Inside a robot's hull, a plastic cable tray runs above the battery. This part holds up the tray's rear end at the steel rear wall. Distances are from the wall's inner face, from the centreline, and above the road.

- The tray is 140 mm wide with a 2 mm floor. Its underside lies 251.5 mm above the road, and its rear edge 2 mm from the wall.
- One M4 × 6 screw from above holds it, 20 mm from the wall on the centreline.
- The battery slides past underneath, with its top at 246 mm. Its opening in the 2 mm thick wall is 140 mm wide and reaches up to 247.5 mm.
- Two gearboxes are lowered in and then slid back at this height. Each ends 10 mm from the wall, and on the way its inner side comes within 12 mm of the centreline.
- A hand may press on the tray with 50 N.
- The space is closed but can be damp. 60 are needed a year.

Between battery and tray there are only 5.5 mm, and the gearboxes sweep through most of the space beside the centreline. A flat piece of 4 mm mild steel, laser cut and welded to the wall, fits and leaves 1.5 mm over the battery. The battery's opening ends level with its underside, so the weld runs along its top, with a bead of at most 2 mm that stays behind the tray.

Its outline is a T. The bar along the wall is 120 mm long and supports most of the tray's width. It is only 8 mm deep, so the gearboxes pass it by 2 mm. The tongue reaches out 28 mm to carry the screw. It is 18 mm wide, which leaves 3 mm to each gearbox as it goes by.

The 4 mm thickness gives the M4 screw more than five turns of thread, so no nut is needed. One would be 3.2 mm high and stand in the battery's way. A 50 N press at the screw bends the tongue by 50 × 12 = 600 N mm, or about 13 MPa. The free corners have a 3 mm radius. Once welded, the piece is painted with the hull against the damp.

The model, in CadQuery:

```python
"""Tray ledge. The wall's inner face is at x = -423 and the centreline at y = 0; z = 0 is the ledge's underside, 247.5 above the road."""

import cadquery as cq

HULL_X = (-425, 405)
PAN_T = 2
HOOP_T = 4
LEDGE, LEDGE_TONGUE, LEDGE_SCREW = (8, 120), (28, 18), (HULL_X[0] + PAN_T + 20, 0)  # the gearboxes pass the tongue on their way in

wall = cq.Workplane("XY", origin=(HULL_X[0] + PAN_T, 0, 0))
tongue = wall.box(*LEDGE_TONGUE, HOOP_T, centered=(False, True, False))

ledge = (
    wall.box(*LEDGE, HOOP_T, centered=(False, True, False))
    .union(tongue)
    .edges("|Z and (not <X)")
    .fillet(3)
    .faces(">Z")
    .workplane(origin=(0, 0, 0))
    .pushPoints([LEDGE_SCREW])
    .hole(4)
)

result = ledge
```
